An M8 stud passes upright through a hollow frame rail and hangs a link beneath it. The rail would cave in when the nuts are tightened, and this part prevents that.

- The rail is square tube, 30 mm outside with a 2 mm wall.
- A plate lies against its underside and a folded flange against its top; the nuts clamp all of them together.
- The part goes in through the top wall, which may be opened up to 13 mm, and bears on the inside of the bottom wall.
- Clamping force is limited to 8 kN.
- Indoors, dry. Two a year.

From the inside of the bottom wall to the top face is 30 − 2 = 28 mm, so that is the length: the flange then bears on the part too, and not on the opened wall alone.

A 9 mm bore clears the M8 stud. With 12 mm outside, the ring has 49 mm² of steel, and 8 kN gives 162 MPa against a yield of 235 for S235. A 1 mm wall round the same bore would have 31 mm² and see 255 MPa, and would crush.

The outside drops into a 12.2 mm hole, within the 13 mm allowed. It is a plain length sawn from steel tube; only the length and the squareness of the ends matter.

The model, in build123d:

```python
"""Stud sleeve."""

from collections import namedtuple
from build123d import *

UP = (Align.CENTER, Align.CENTER, Align.MIN)
TUBE, TUBE_R = 30, 2
Section = namedtuple("Section", "wall corner")
LIGHT = Section(1, TUBE_R)
MEDIUM = Section(2, 3)
CRUSH_WALL = 1.5
CRUSH_D = {6: 10, 8: 12}


def ring(outside, inside, length, nose=0):
    """A ring standing on z = 0. A nose would chamfer its outer edges; this sleeve has none."""
    with BuildPart() as part:
        Cylinder(outside / 2, length, align=UP)
        if nose:
            chamfer(part.faces().sort_by(Axis.Z)[-1].edges(), nose)
            chamfer(part.faces().sort_by(Axis.Z)[0].edges(), SPACER_EDGE)
        Cylinder(inside / 2, length, align=UP, mode=Mode.SUBTRACT)
    return part.part


SPACER_EDGE = 0.3
CRUSH_SLEEVES = {"Crush sleeve": (LIGHT, 6), "Rail sleeve": (MEDIUM, 6), "Stud sleeve": (MEDIUM, 8)}


def crush_sleeve(section, d):
    return ring(CRUSH_D[d], CRUSH_D[d] - 2 * CRUSH_WALL, TUBE - section.wall)


result = crush_sleeve(*CRUSH_SLEEVES['Stud sleeve'])
```
